At the rear of a warehouse robot, three copper bars meet a dock's sprung pins and charge a 50.4 V battery with up to 10 A. This part holds the bars apart on the floor of a recess, 63 mm wide, 73 mm high and 15 mm deep; 1,000 are needed a year. The pins press with 20 N each. From the floor's centre the bars lie at heights of -20, 0 and 20 mm. Each is 48 × 14 × 5 mm, with corners of 3.5 mm, and has M4 threads at its middle and 17 mm to each side. The 3 mm recess wall has 4.5 mm holes behind the outer threads and 8.5 mm holes behind the middle ones, for 8 mm metal sleeves that press on the bars' backs. The bars must stand proud, and must not turn.

The block insulates and locates, so I choose acetal: it absorbs little water and mills cleanly. A thousand a year don't repay a mould for so plain a shape; plate milled from two sides does.

Each bar lies in a pocket of 48.4 × 14.4 mm, 3 mm deep, which stops it turning and leaves it 2 mm proud for the pins. Between the pockets stand walls of 20 − 14.4 = 5.6 mm. The floor beneath is another 3 mm, so the whole block is 6 mm thick, and the bars end well inside the recess.

At 56 × 66 mm with 4 mm corners it drops into the recess with more than 3 mm to spare on each side. Six 4.5 mm holes pass the screws from behind. Three of 8.5 mm let the sleeves reach the copper, so that no plastic can creep in the terminals' clamp.

The part in build123d (millimetres):

```python
"""Contact block."""

from build123d import *

CONTACT_BLOCK = (56, 66, 6)
CONTACT = (48, 14, 5)
CONTACT_SEAT = (CONTACT[0] + 0.4, CONTACT[1] + 0.4)
CONTACT_SINK = 3
CONTACT_CORNER = 3.5
CONTACT_ROWS = (-20, 0, 20)
CONTACT_SCREWS = [(x, y) for y in CONTACT_ROWS for x in (-17, 17)]
TERMINALS = [(0, y) for y in CONTACT_ROWS]
SLEEVE_HOLE = 8.5
CLEAR = {3: 3.4, 4: 4.5, 5: 5.5, 6: 6.6, 8: 9}


def holes(d, places):
    """Cuts round holes from the sketch that is being drawn."""
    add([Pos(*p) * Face(Wire.make_circle(d / 2)) for p in places], mode=Mode.SUBTRACT)


with BuildPart() as block:
    with BuildSketch():
        RectangleRounded(*CONTACT_BLOCK[:2], 4)
        holes(CLEAR[4], CONTACT_SCREWS)
        holes(SLEEVE_HOLE, TERMINALS)
    extrude(amount=CONTACT_BLOCK[2])
    with BuildSketch(Plane.XY.offset(CONTACT_BLOCK[2])):
        with Locations(*TERMINALS):
            RectangleRounded(*CONTACT_SEAT, CONTACT_CORNER)
    extrude(amount=-CONTACT_SINK, mode=Mode.SUBTRACT)

result = block.part
```
